In a small damper, oil pushed aside by the rod moves a sprung piston in a blind aluminium bore. Design that piston. Heights are above the bore's floor.

- Bore: 20 mm, hard anodised and honed; open to air below the piston, oil above.
- At rest the oil face is at 40 mm. It must be able to go down 8 mm and no further.
- Spring: 18.5 mm outside, 13.3 mm inside, standing on the floor and 32 mm long at rest. It must not buckle against the bore.
- Spring force about 210 N at rest and 380 N at the lowest point.
- Before filling, the spring holds the oil face against a wall at 45 mm. An M2.5 screw through the floor, its tip at 16 mm when home, then draws the piston down to rest and holds it there against the spring.
- Oil up to 60 K warmer than at assembly.
- It moves about 4 mm at every deep bend, without sticking or scoring the bore.
- 8,000 a year.

The forces are small and the bore must not be scored, so the piston is turned from acetal, which slides well on anodised aluminium.

Acetal grows more than the bore: over 60 K by about 0.10 mm more on this diameter. The piston is therefore 19.7 mm, and two thirds of its 0.3 mm play are left when hot. An O-ring of 16.5 × 2 mm in a groove 2.65 mm wide bridges the gap, squeezed by about an eighth.

The head is 8 mm long, so the spring bears at 32 mm. Below it a stem of 12.4 mm runs inside the spring with 0.45 mm of clearance and keeps it straight. The stem is 24 mm long and ends 8 mm above the floor, so it is also the stop.

The holding screw enters the stem's end. When it starts to draw the piston down from the wall, 3 mm of M2.5 thread share about 105 N, which is about 5 MPa in shear; at rest eight millimetres share 210 N, or about 4 MPa. Acetal shears at about 50 MPa. Stem, thread, outside and groove are cut in one chucking.

The model, in FreeCAD:

```python
"""Accumulator piston. z = 0 is the head's underside, where the spring bears: 32 mm above the bore's floor at rest.

TRUNNION_END (the seat of the holding screw's head), STORE_FLOOR and STORE_TOP are heights from the damper's lower pivot, 13 mm below the bore's floor.
"""

import FreeCAD as App
import Part
from FreeCAD import Vector

LEAD = 0.4  # lead-in chamfers
TRUNNION_END = -11
STORE_BORE, STORE_FLOOR, STORE_TOP, STORE_L, STORE_TRAVEL = 20, 13, 53, 8, 8  # accumulator: 4.4 of travel for the rod, the rest for oil 60 K warmer
STORE_PLAY, STORE_GROOVE_D = 0.3, 16.5  # 80 K takes up half of the play
HOLD_THREAD = 2.5
HOLD_SCREW_L = 40
SPRING_D = 18.5
SPRING_WIRE = 2.6
STORE_RING_Z = 2.7
RING_WIDTH = 2.65
SPRING_L = STORE_TOP - STORE_L - STORE_FLOOR
HOLD_L = TRUNNION_END + HOLD_SCREW_L - STORE_FLOOR - STORE_TRAVEL


def profile(*points):
    """A closed outline in the side plane: half a section to revolve."""
    corners = [Vector(x, 0, z) for x, z in points]
    return Part.Face(Part.makePolygon(corners + corners[:1]))


def groove(r_top, r_root, z, width):
    return [(r_top, z), (r_root, z), (r_root, z + width), (r_top, z + width)]


def tapped_hole(d, depth, thread, thread_depth, z):
    """Half a section of a tapped hole on the axis, from the drill's point down to the mouth at z."""
    return [(0, z + depth + 0.3 * d), (d / 2, z + depth), (d / 2, z + thread_depth), (thread / 2, z + thread_depth), (thread / 2, z)]


# Its stem guides the spring and ends the stroke on the floor of the bore. For filling, a screw M2.5 x 40 is run home in the stem from below the floor, and draws
# the piston down to its place at rest; when the oil is shut in, the screw comes out, and the spring puts the oil under 7 bar
r, stem, end = (STORE_BORE - STORE_PLAY) / 2, SPRING_D / 2 - SPRING_WIRE - 0.45, STORE_TRAVEL - SPRING_L
piston = profile(*tapped_hole(HOLD_THREAD - 0.45, HOLD_L + 1.5, HOLD_THREAD, HOLD_L, end),
                 (stem - 1, end), (stem, end + 1), (stem, 0), (r - LEAD, 0), (r, LEAD), *groove(r, STORE_GROOVE_D / 2, STORE_RING_Z, RING_WIDTH),
                 (r, STORE_L - LEAD), (r - LEAD, STORE_L), (0, STORE_L)).revolve(Vector(0, 0, 0), Vector(0, 0, 1), 360)

result = piston
Part.show(result)
```
